- It lets a countersunk M4 screw hold a plastic parcel tray to an aluminium plate without the clamping force, about 3 kN, passing through the plastic.
- Heights count from the plate's top face, which has the M4 thread below it.
- The tray has an 8.9 mm hole there. From 5.4 mm up the hole widens to a recess of 12.4 mm, and the tray's carrying face is at 7.0 mm.
- The tray must be held down at this place. Parcels slide over it, so nothing may stand above the carrying face, the screw's head included.
- Indoor air; 12,000 a year.

PC-ABS creeps under a tight screw, so the clamp goes through steel from the screw's head to the plate. The tray is held only by the bush's flange.

The shank is 8.5 mm across and 5.4 mm long, loose in the tray's hole. The flange is 12 mm across and 1.5 mm thick, and lies in the recess. Over all it is 6.9 mm high, 0.1 mm under the carrying face. The countersink is 9.2 mm wide at the top, which drops the head just under the rim.

The cone runs through the flange into the shank and leaves the thinnest ring there, 8.5 mm outside and 6.2 mm inside. Its 27 mm² take 3 kN at about 113 MPa, fine for steel.

At 12,000 a year, cycle time sets the price. Free-cutting steel runs fast on a bar lathe, and the parting blade also forms the shank. Zinc plating is enough indoors.

The part in FreeCAD (millimetres):

```python
"""Tray bush. It stands on the carrier and takes the screw's clamp; its flange holds the tray's floor down."""

import FreeCAD as App
import Part
from FreeCAD import Vector

TRAY_WALL = 3
TRAY_UNDER_Z = 139
TRAY_FOOT_Z = 135
TRAY_FLOOR_Z = TRAY_UNDER_Z + TRAY_WALL
TRAY_BUSH_D = 8.5
TRAY_BUSH_FLANGE_D = 12
TRAY_BUSH_FLANGE_T = 1.5
TRAY_BUSH_L = TRAY_FLOOR_Z - TRAY_FOOT_Z - 0.1  # just under the carrying face
CLEAR = {3: 3.4, 4: 4.5}
SINK_D = 9.2


def countersink(depth):
    """The hole of a countersunk M4 screw, down from z = 0."""
    sink = (SINK_D - CLEAR[4]) / 2
    head = Part.makeCone(CLEAR[4] / 2, SINK_D / 2, sink, Vector(0, 0, -sink))
    hole = Part.makeCylinder(CLEAR[4] / 2, depth - sink, Vector(0, 0, -depth))
    return head.fuse(hole).removeSplitter()


shank, flange, neck = TRAY_BUSH_D / 2, TRAY_BUSH_FLANGE_D / 2, TRAY_BUSH_L - TRAY_BUSH_FLANGE_T
bush = Part.makeCylinder(shank, neck)
bush = bush.fuse(Part.makeCylinder(flange, TRAY_BUSH_FLANGE_T, Vector(0, 0, neck)))
bush = bush.cut(countersink(TRAY_BUSH_L).translated(Vector(0, 0, TRAY_BUSH_L)))

result = bush.removeSplitter()
Part.show(result)
```
